The left wing of a small morphing aircraft needs a rigid leading edge that swings with the front limb. Positions in mm from the limb's pivot: r outward, y aft, z up.

- It rides on a 4 mm square spar along the r axis, which ends at r 280 and takes the bending.
- The spar's holder, 8.5 square, ends at r 30. The body must seat against it.
- A fixed guard sits under the pivot: radius 25.2, 16.6 wide, reaching 38° either side of straight down. The body swings 35° up and 30° down past it.
- The first rib behind, at y 101, is 46 deep near the body and 30 at its tip, which is level with r 295.
- A stretched film is glued along the body's back edge, above and below, with 5 mm laps.
- It flies first into the air, so the front must be smooth and rounded.
- As light as possible; four a year.

Since the spar takes the bending, this body only has to hold its shape and pass the film's pull inward. A thin shell does that: 0.8 mm of PA12, printed in powder in one piece. No mould pays at four a year.

It runs from r 20 to 295, level with the rib behind. The section is 83 mm long and 44 deep at the root, tapering to 37 and 21 at r 282, where the top ends. From there the tip slants, 35° from upright, so that only the underside reaches r 295. The nose is a smooth curve. The last 6 mm before the straight back form a nearly flat strip for the film's laps.

Three inner ribs, at r 32, 150 and 264, hold the spar. Each has an 8 mm square boss with a funnel, which catches a spar pushed in from the root if it is no more than 1.1 mm off the hole. The first hole is too short to aim the spar that well at the next, 118 mm on, so it is steered by eye through the windows in the back wall. The first boss seats on the holder at r 30.

The root is open, because the guard enters it when the limb is fully down. Windows in the back wall let the loose powder out.

CAD program (CadQuery, mm):

```python
"""Left forelimb, about its pivot. Stations (FORE_BACK and the first number of each row) are y + FORE_Y."""

import math
import cadquery as cq

HALF_SPAN = 350
SPAR = 4
SOCKET = 0.3
FORE_X, FORE_Y = 55, 64
FORE_ROOT, FORE_TIP = 20, HALF_SPAN - FORE_X
FORE_ROOT_ROW, FORE_TIP_ROW = (6, -6, 23, -21), (54, -3, 9, -11)  # station and height of the leading edge; top, bottom
FORE_BACK, FORE_LAP, FORE_WALL, FORE_TIP_SLANT = 89, 6, 0.8, 35
FORE_RIBS, FORE_BOSS, FORE_BOSS_L = (32, 150, 264), 8, 2  # each boss funnels the spar in, and the first seats on the spar's holder


def sin(a):
    return math.sin(math.radians(a))


def cos(a):
    return math.cos(math.radians(a))


def between(a, b, f):
    return a + (b - a) * f


def socket(x, length, width, lead):
    """A square socket with its lead-in, to cut; it runs along +X from x."""
    bore = cq.Workplane("YZ", origin=(x, 0, 0)).rect(width, width).extrude(length)
    funnel = (
        cq.Workplane("YZ", origin=(x, 0, 0))
        .rect(width + 2 * lead, width + 2 * lead)
        .workplane(offset=lead)
        .rect(width, width)
        .loft()
    )
    return bore.union(funnel)


def fore_curve(r, upper, inset=0.0):
    """Control points of the forelimb's upper or lower curve, from the leading edge to the crest."""
    nose, droop, top, bottom = (between(a, b, (r - FORE_ROOT) / (FORE_TIP - FORE_ROOT)) for a, b in zip(FORE_ROOT_ROW, FORE_TIP_ROW))
    nose, crest = nose - FORE_Y + inset, FORE_BACK - FORE_LAP - FORE_Y
    high, rise, run = (top - inset, 0.5, 0.45) if upper else (bottom + inset, 0.9, 0.25)
    return [(nose, droop), (nose, between(droop, high, rise)), (between(nose, crest, run), high), (crest, high)]


def fore_section(r, inset=0.0):
    top, bottom, back = fore_curve(r, True, inset), fore_curve(r, False, inset), FORE_BACK - FORE_Y - inset
    outline = (
        cq.Workplane("YZ", origin=(r, 0, 0))
        .bezier(top)
        .lineTo(back, top[-1][1] - 0.6)
        .lineTo(back, bottom[-1][1] + 0.6)
        .lineTo(*bottom[-1])
        .bezier(bottom[::-1])
        .wire()
        .val()
    )
    return cq.Face.makeFromWires(outline).clean().outerWire()


def fore_body(root, tip, inset=0.0):
    """The forelimb's outline from root to tip, with its slanted end."""
    body = cq.Solid.makeLoft([fore_section(r, inset) for r in (root, tip)], True)
    tip_plane = cq.Plane(
        origin=(FORE_TIP - inset / cos(FORE_TIP_SLANT), 0, FORE_TIP_ROW[3] + 2),
        xDir=(0, 1, 0),
        normal=(cos(FORE_TIP_SLANT), 0, sin(FORE_TIP_SLANT)),
    )
    return cq.Workplane(obj=body).cut(cq.Workplane(tip_plane).rect(200, 200).extrude(100))


def make_left_forelimb():
    """The wing's leading edge: a thin shell with three ribs on the spar."""
    ribs = cq.Workplane("XY").pushPoints([(r, 0) for r in FORE_RIBS]).box(FORE_WALL, 200, 100)
    bosses = (
        cq.Workplane("XY")
        .pushPoints([(r - FORE_BOSS_L / 2, 0) for r in FORE_RIBS])
        .box(FORE_BOSS_L, FORE_BOSS, FORE_BOSS)
    )
    room = fore_body(FORE_ROOT - 1, FORE_TIP - FORE_WALL, FORE_WALL).cut(ribs).cut(bosses)

    p = fore_body(FORE_ROOT, FORE_TIP).cut(room)
    for r in FORE_RIBS:
        p = p.cut(socket(r - FORE_BOSS_L, FORE_BOSS_L + FORE_WALL, SPAR + SOCKET, lead=1))
    for a, b in ((35, 147), (153, 261), (267, 277)):  # windows in the back wall let the powder out
        corners = [(r, fore_curve(r, upper, 3)[-1][1]) for r, upper in ((a, False), (b, False), (b, True), (a, True))]
        window = (
            cq.Workplane("XZ", origin=(0, FORE_BACK - FORE_Y + 1, 0))
            .polyline(corners)
            .close()
            .extrude(FORE_WALL + 1.2)
            .edges("|Y")
            .fillet(3)
        )
        p = p.cut(window)
    return p


result = make_left_forelimb()
```
